Inside a switch pole this conductor carries 63 A continuously from a cable clamp to a moving contact; x runs forward and y up from the rotor axis, and z from the housing's closed face, with room from z = 2 to 21.5. The moving contact is a sprung pair of points on a 21.5 mm radius, 1.5 mm apart and centred on z = 8.5, which swings in from 180 degrees and rests at 135 degrees from x, its blades sweeping out to 24.5 mm. At the other end a cage 10 mm wide inside, centred on z = 11.75, presses the cable forward against a face at x = 5.3, with its M8 screw at y = 50.5 bearing from the front and the cage's tunnel ending at y = 53.5. Two screw sleeves, 9.4 mm across, stand in the way at x ±11.4, y 35.7, and 60,000 conductors are needed a year. In the outer pole the rear sleeve takes a stack screw, whose steel head, 8.4 mm across, bears at z = 22.7 on the wall that closes the pole.

One strip of 1.9 mm copper does the whole job without a joint, blanked and bent in a progressive die and then silvered. Its middle slants at 35 degrees, 29.7 mm from the rotor axis. On that line it passes between the two sleeves, about 0.4 mm from one and 1.7 from the other, and stays outside the blades' sweep.

At the rear a knife 10 mm wide is bent through 90 degrees into the plane of the moving contact. Being 1.9 mm thick, it spreads each point by 0.2 mm. Ramps of 12 degrees thin its edges to about 0.7 mm, so the points 1.5 mm apart can climb on.

At the front a 55 degree bend turns the strip up into a tail 9.5 mm wide, which fits the cage. Its section is 18 mm², or 3.5 A/mm². Only the short ground end of the knife is thinner. The bends have a 1.6 mm inside radius.

The model, in OpenSCAD:

```openscad
// Upper terminal.

$fn = 96;

eps = 0.01;

WALL = 2;
PITCH = 23.5;
POLE = PITCH - WALL;
COPPER = 1.9;
COPPER_BEND = 1.6;
KNIFE_Z = 8.5;
KNIFE_WIDTH = 10;
KNIFE_R = 23;
KNIFE_FLAT = 4.4;
LEAD_IN = 12;
LEAD_IN_END = 23.2;
TERMINAL_KNIFE = 135;
TAIL_X = 5.3;
TAIL_WIDTH = 9.5;
STRIP_R = 29.7;
STRIP_ANGLE = 125;
TUNNEL_TOP = 53.5;
CAGE_TOP = 56;

NECK_Z = KNIFE_Z + COPPER / 2 + COPPER_BEND;
WIDE_FROM = WALL + 0.1;
WIDE_TO = POLE - 0.1;

function polar(radius, angle) = radius * [cos(angle), sin(angle)];

function arc(centre, radius, from, to) =
    let (steps = ceil(abs(to - from) * $fn / 360))
    [for (i = [0:steps]) centre + polar(radius, from + (to - from) * i / steps)];

// A point of the cage, seen in the frame whose X is square to the slanting conductor
function on_strip(x, y) =
    [x * cos(STRIP_ANGLE) + y * sin(STRIP_ANGLE), y * cos(STRIP_ANGLE) - x * sin(STRIP_ANGLE)];

tip = polar(KNIFE_R, TERMINAL_KNIFE - STRIP_ANGLE);
start = STRIP_R - COPPER / 2 - COPPER_BEND;  // where the knife bends up

// The edge view of the conductor, from the knife's bend to the end of the tail
module strip() {
    end = tip.y + KNIFE_WIDTH / 2;
    bend_x = STRIP_R + COPPER / 2 + COPPER_BEND;
    centre = [bend_x, (bend_x * cos(STRIP_ANGLE) - TAIL_X + COPPER_BEND) / sin(STRIP_ANGLE)];
    tail = 360 - STRIP_ANGLE;
    polygon(concat(
        [[STRIP_R + COPPER / 2, end]],
        arc(centre, COPPER_BEND, 180, tail),
        [on_strip(TAIL_X, TUNNEL_TOP), on_strip(TAIL_X + COPPER, TUNNEL_TOP)],
        arc(centre, COPPER_BEND + COPPER, tail, 180),
        [[STRIP_R - COPPER / 2, end]]
    ));
}

// Clears the strip above (side 1) or below (side -1) a level, between two distances along it
module relief(z, side, from, to) {
    translate([0, -to, side > 0 ? z : z - POLE])
        cube([CAGE_TOP, to - from, POLE]);
}

// Ramps that spread the blades
module ramps() {
    run = KNIFE_WIDTH / 2 + 1 - KNIFE_FLAT / 2;
    rotate([0, 0, TERMINAL_KNIFE - STRIP_ANGLE])
        translate([0, 0, KNIFE_Z])
            rotate([90, 0, 90])
                linear_extrude(LEAD_IN_END)
                    for (a = [0, 1], b = [0, 1])
                        mirror([a, 0]) mirror([0, b])
                            translate([KNIFE_FLAT / 2, COPPER / 2])
                                polygon([[0, 0], [run, 1], [run, -run * tan(LEAD_IN)]]);
}

// The fixed contact's knife, and the bend up into its conductor
module knife() {
    difference() {
        translate([0, 0, KNIFE_Z - COPPER / 2])
            linear_extrude(COPPER)
                polygon(concat(
                    arc(tip, KNIFE_WIDTH / 2, 90, 270),
                    [[start, tip.y - KNIFE_WIDTH / 2], [start, tip.y + KNIFE_WIDTH / 2]]
                ));
        ramps();
    }

    inner = COPPER_BEND;
    outer = COPPER_BEND + COPPER;
    translate([0, tip.y + KNIFE_WIDTH / 2, 0])
        rotate([90, 0, 0])
            linear_extrude(KNIFE_WIDTH)
                polygon(concat(
                    [[start - eps, NECK_Z - outer]],
                    arc([start, NECK_Z], outer, -90, 0),
                    [[start + outer, NECK_Z + eps], [start + inner, NECK_Z + eps]],
                    arc([start, NECK_Z], inner, 0, -90),
                    [[start - eps, NECK_Z - inner]]
                ));
}

module upper_terminal() {
    rotate([0, 0, STRIP_ANGLE]) {
        difference() {
            translate([0, 0, WIDE_FROM])
                linear_extrude(WIDE_TO - WIDE_FROM)
                    strip();
            // Reliefs beside the knife's bend and under the stack screw's head, and the shoulders of the tail
            relief(NECK_Z, -1, -CAGE_TOP, 3);
            relief(POLE - WALL, 1, 6.5, CAGE_TOP);
            relief((PITCH + TAIL_WIDTH) / 2, 1, 11.5, CAGE_TOP);
            relief((PITCH - TAIL_WIDTH) / 2, -1, 24.5, CAGE_TOP);
        }
        knife();
    }
}

upper_terminal();
```
